- The part holds a 15-way D-sub connector upright on the lifting plate of a wafer robot. A ribbon to the turning arm drive plugs in there.
- Datum: the plate's upper face, and the post's vertical axis.
- The plate is 6 mm thick and can be drilled on that axis.
- The connector's middle is 30.5 mm above the plate, and 13 mm from the axis toward -x. It opens toward +y.
- Two angle lugs carry it. They sit against the post's -x side at the heights of the connector's screws, 33.3 mm apart. Each lug is 5.5 mm high, has a 2 mm thick foot with an M3 screw on the post's centreline, and bears from y = -4 mm forward.
- Loads: the plug is pushed in by hand; a cable is tied to the lower lug.
- On the -y side a moving motor comes within 6.7 mm of the axis. On every second robot a cable tie round that motor, at the post's height, comes within 5.7 mm.
- 120 a year, for clean air at 18 to 28 °C.

A plain square bar does this job: its flat side keeps both lugs in line, and its end stands square on the plate. It is milled from 6061 bar and tapped.

The section is 10 x 10 mm. That gives the lugs' feet 4 mm of support behind their screws, and still leaves 1.7 mm to the passing motor, and 0.7 mm to the tie round it.

The lug threads are M3, at 30.5 ± 16.65 mm, so 13.85 and 47.15 mm above the plate. They go right through, which gives the screws up to 10 mm of thread. The bar is 51.5 mm long and so backs the upper lug over its full height, which ends at 49.9 mm.

One M4 screw from under the plate holds the foot. Its thread is 10 mm deep and stops 2.3 mm short of the lower cross hole. With a single screw only the clamping friction keeps the post from twisting, so it should be held by hand while the plug is pushed in.

The model, in CadQuery:

```python
"""Cage connector post."""

import cadquery as cq

SLAB = 6
CAGE_Z = 106
CAGE_TOP = CAGE_Z + SLAB
DSUB_Z = 142.5
DSUB_SCREWS = 33.3
STALK = 10
STALK_OVER = 21
STALK_TAPPED = 10

middle = DSUB_Z - CAGE_TOP

bar = (
    cq.Workplane("XY")
    .box(STALK, STALK, middle + STALK_OVER, centered=(True, True, False))
    .faces("<Z")
    .workplane()
    .hole(4, STALK_TAPPED)
    .faces(">X")
    .workplane(origin=(0, 0, middle))
    .pushPoints([(0, -DSUB_SCREWS / 2), (0, DSUB_SCREWS / 2)])
    .hole(3)
)

result = bar
```
